- 150,000 a year are needed.
- The part closes one ring of balls in a ball screw nut: it takes each 3.175 mm ball out of the track, over the screw's crest and back one 5 mm lead. It must work both ways, at 1 m/s.
- Datum: the nut's axis is z; the part lies on +x, centred at z = 0.
- It sits in a radial 10 H7 window through a barrel of 17 bore and 27.99 outside, and can enter through the bore. A 28 mm housing bore covers it.
- Ball centres run on a 16.6 circle. On the −y side they run in the groove turn that would cross y = 0 at z = +2.5, on the +y side in the one at z = −2.5. The two opposite groove ends are empty; their root is 19.84 across.
- The right-hand screw has a 16 mm crest.
- Balls push it outward and sideways, estimated under 10 N. Grease, up to 60 °C.

The balls are unloaded here, so a moulded plug of glass-filled nylon is strong enough, and 150,000 a year pays for the tool.

The channel is an S, 3.5 mm wide for a 3.175 mm ball. It leaves the track on a tangent and raises the ball's centre 1.6 mm, to radius 9.9. The ball's underside then clears the crest by 0.31 mm. The lips end at radius 8.15: 0.15 mm under the ball's centre in the track, so they steer it sideways, and 0.15 mm off the crest.

Two ears, round like the balls, lie in the empty groove ends. They reach about 1.4 mm past the plug's side, so the balls cannot push it out through the window.

The plug is 9.95 mm across up to radius 12, then tapers 5° to leave a gap for glue from outside. It ends at radius 13.4, below the barrel's surface. Channel and ears have draft along the plug's axis, the direction of pull.

CAD program (CadQuery, mm):

```python
"""Deflector."""

from math import cos, radians, sin, sqrt, tan
import cadquery as cq

BARREL_D, BARREL_L = 28, 32
LEAD = 5
BALL_D = 3.175  # grade 25, sorted within 0.01 of this for 0.05 of backlash at most on a master screw
BALL_CIRCLE, BORE_D = 16.6, 17
PLUG_SUNK, PLUG_LEAD_IN = 0.6, 5  # the taper leaves a gap that takes the glue from outside
PLUG_D, PLUG_SEAT = 9.95, 12  # straight up to this height from the axis
LIP_D = 16.3  # the lips reach under the balls' centres and clear the screw's crest
EAR_REACH, EAR_DRAFT = 6.5, 3
MOUTH, LIFT = 25, 1.6  # the return spans this angle each way and lifts a ball over the screw's crest
CHANNEL_D, CHANNEL_DRAFT = 3.5, 1


def ball_path(angle):
    """A ball's centre, from a deflector on +x. In the return it leaves the track on a tangent, climbs the screw's crest and swings one lead back."""
    along = max(-1, min(angle / MOUTH, 1))
    lift, swing = LIFT * (1 - along**2) ** 2, along * (2 - abs(along))
    radius, turn = BALL_CIRCLE / 2 + lift, radians(angle)
    return cq.Vector(radius * cos(turn), radius * sin(turn), LEAD * (angle / 360 - swing / 2))


def make_plug():
    """The deflector's outside: a round plug on +x, with two ears that lie in the idle groove."""
    helix = cq.Wire.makeHelix(LEAD, LEAD * 60 / 360, BALL_CIRCLE / 2)
    ear = (
        cq.Workplane("XZ")
        .moveTo(BALL_CIRCLE / 2, 0)
        .circle(BALL_D / 2)
        .sweep(helix, isFrenet=True)
        .translate((0, 0, LEAD / 2))
    )
    reach = (
        cq.Workplane("YZ", origin=(BORE_D / 4, 0, 0))
        .circle(EAR_REACH)
        .extrude(BORE_D / 2, taper=EAR_DRAFT)
    )
    seat = cq.Workplane("YZ").circle(PLUG_D / 2).extrude(PLUG_SEAT)
    lead_in = (
        cq.Workplane("YZ", origin=(PLUG_SEAT, 0, 0))
        .circle(PLUG_D / 2)
        .extrude(BARREL_D / 2 - PLUG_SEAT, taper=PLUG_LEAD_IN)
    )
    return (
        ear.union(ear.rotate((0, 0, 0), (1, 0, 0), 180))
        .intersect(reach)
        .union(seat)
        .union(lead_in)
        .intersect(cq.Workplane("XY").cylinder(BARREL_L, BARREL_D / 2 - PLUG_SUNK))
        .cut(cq.Workplane("XY").cylinder(BARREL_L, LIP_D / 2))
    )


def channel():
    """The room for the balls in a deflector: an S that is open towards the screw, with its walls along the plug's axis."""
    half = CHANNEL_D / 2
    foot = half + CHANNEL_D * tan(radians(CHANNEL_DRAFT))
    centres = [ball_path(angle / 2) for angle in range(-120, 121)]  # the roof clears a ball at each of these
    sections = []
    for angle in range(-42, 43, 3):
        at, along = ball_path(angle), ball_path(angle + 0.1) - ball_path(angle - 0.1)
        roof = max(c.x + sqrt(rise) for c in centres if (rise := half**2 - (c.y - at.y) ** 2 - (c.z - at.z) ** 2) > 0)
        station = cq.Plane(
            origin=(roof - half, at.y, at.z),
            xDir=(0, -along.z, along.y),
            normal=(0, along.y, along.z),
        )
        sections.append(
            cq.Workplane(station)
            .moveTo(half, 0)
            .threePointArc((0, half), (-half, 0))
            .lineTo(-foot, -CHANNEL_D)
            .lineTo(foot, -CHANNEL_D)
            .close()
            .val()
        )
    return cq.Workplane(obj=cq.Solid.makeLoft(sections))


plug, room = make_plug(), channel()
result = plug.cut(room)
```
